A motor controller board has to be carried inside a sealed round tube, so that cap and board come out together.

1. Tube bore: 58.2 mm. Free length from the cap's inner face to the motor: 282 mm.
2. The cap has two M4 threads, 15 mm either side of the tube's axis and 3 mm below it. Two holes through it must stay open: one of 11 mm for the leads, 10 mm above the axis, and one of 5 mm for the nitrogen, 17 mm below the axis and 10 mm to one side.
3. Board: 150 × 44 × 1.6 mm, a 3.2 mm hole in each corner, 4 mm from both edges. It stands on 6 mm standoffs with M3 studs and nuts.
4. Leave about 20 mm between cap and board for leads.
5. A leak probe, 12 × 20 × 8 mm, is glued underneath at the far end, which lies lowest.
6. Dry nitrogen; only the board's weight and driving shocks.
7. Ten a year.

An L of 2 mm sheet does the whole job: one flange screws to the cap, and the long leg carries the board. It is laser-cut from 5052-H32, which takes the 2 mm inside radius, and folded once.

The screw holes stand 11 mm up the flange, which puts the tray's underside 14 mm below the tube's axis. At 44 mm wide its corners reach √(22² + 14²) = 26.1 mm from the axis, 3 mm inside the bore. The M3 nuts below still clear. The flange ends 4 mm above the axis, 0.5 mm short of the lead hole, and the underside passes 0.5 mm above the nitrogen hole.

The tray is 174 mm long. The board's holes are set 12 mm off the middle, away from the flange, so 22 mm stay free for the leads. The flange holes' edges lie 4.75 mm past the bend, so folding doesn't pull them oval.

The model, in build123d:

```python
"""Board tray. x points to the cap, whose inner face is at x = 89; z counts up from the tray's underside, 14 mm below the tube's axis."""

import math
from build123d import *

CLEAR = {3: 3.4, 4: 4.5, 5: 5.5, 6: 6.6, 8: 9, 10: 11}  # clearance holes, ISO 273 medium
TRAY_W = 44
TRAY_SCREWS = (15, 11)  # across, up
TRAY_FOLD = dict(t=2, base=170, r=2, angle=90, leg=14, both=False)
DRIVER_BOARD = (150, 44, 4)
DOWN = (Align.CENTER, Align.CENTER, Align.MAX)
CUT = Mode.SUBTRACT
X = Vector(1, 0, 0)
Z = Vector(0, 0, 1)


def polar(r, angle, centre=(0, 0)):
    return centre[0] + r * math.cos(math.radians(angle)), centre[1] + r * math.sin(math.radians(angle))


def corners(length, width, inset=0, centre=(0, 0)):
    return [(centre[0] + a * (length / 2 - inset), centre[1] + b * (width / 2 - inset)) for a in (1, -1) for b in (1, -1)]


def on(z, points):
    return [(x, y, z) for x, y in points]


def folded(t, base, r, angle, leg, both):
    """Section of a sheet whose base lies on z = 0 and whose end, or both ends, fold up."""
    centre, way = (base / 2, r + t), Vector(polar(leg, angle))
    outer, inner = ([Vector(polar(radius, a - 90, centre)) for a in (0, angle / 2, angle)] for radius in (r + t, r))
    with BuildSketch(Plane.XZ) as sketch:
        with BuildLine():
            ThreePointArc(*outer)
            Polyline(outer[2], outer[2] + way, inner[2] + way, inner[2])
            ThreePointArc(*inner)
            Polyline(inner[0], (0 if both else -base / 2, t), (0 if both else -base / 2, 0), outer[0])
        make_face()
        if both:
            mirror(about=Plane.YZ)
    return sketch.sketch


def holes(points, way, d, depth):
    """Holes that start at points, on a face that looks along way."""
    with Locations(*[Plane(p, z_dir=way) for p in points]):
        Cylinder(d / 2, depth, align=DOWN, mode=CUT)


TRAY_END, DRIVER_AT = TRAY_FOLD["base"] / 2 + TRAY_FOLD["r"] + TRAY_FOLD["t"], (-10, 0)

with BuildPart() as tray:
    extrude(folded(**TRAY_FOLD), TRAY_W / 2, both=True)
    holes([(TRAY_END, s * TRAY_SCREWS[0], TRAY_SCREWS[1]) for s in (1, -1)], X, CLEAR[4], TRAY_FOLD["t"])
    holes(on(TRAY_FOLD["t"], corners(*DRIVER_BOARD, DRIVER_AT)), Z, CLEAR[3], TRAY_FOLD["t"])

result = tray.part
```
